Between the two front legs of a spraying drone runs a low bar. It ties the legs together and carries two radar sensors.

Take the middle of the bar as datum. The clamps on the legs have 16 mm bores, and their end stops are 195.2 mm to each side. They grip the last 27 mm. Each radar weighs 85 g and hangs on two 10 mm wide saddles, also for a 16 mm bar, 22 mm either side of its centre at ±112 mm. One radar looks forward and the other down, and both have to be aimed on assembly.

A 3 g landing pulls the legs apart with up to 110 N along the bar. Mud, crop chemicals and a nightly rinse reach it. 3,000 a year.

The neighbours settle the outside at 16 mm and the length at 390.3 mm, which leaves the wall, the material and the way things hold on.

Strength asks for little: a 1 mm wall has 47 mm² of section, so 110 N makes 2.3 MPa. The radars add a few newtons. I take drawn 6061-T6 tube with that wall, sawn square and anodised against the chemicals.

The bar has no holes. The saddles and leg clamps hold it by friction, so each radar can be turned and slid until it looks the right way, and then tightened. Drilled holes would fix the angle and hold dirt.

The model, in OpenSCAD:

```openscad
// Crossbar.

$fn = 96;

SKID_X = 228;
SKID_Z = 17;
LEG_LEAN = 19.5;
BAR_D = 16;
BAR_WALL = 1;
BAR_Z = 73;
eps = 0.01;

BAR_HALF = SKID_X - (BAR_Z - SKID_Z) * tan(LEG_LEAN);
BAR_END = BAR_HALF - 13;

module tube(d, wall, length) {
    difference() {
        cylinder(d = d, h = length, center = true);
        cylinder(d = d - 2 * wall, h = length + 2 * eps, center = true);
    }
}

tube(BAR_D, BAR_WALL, 2 * BAR_END);
```
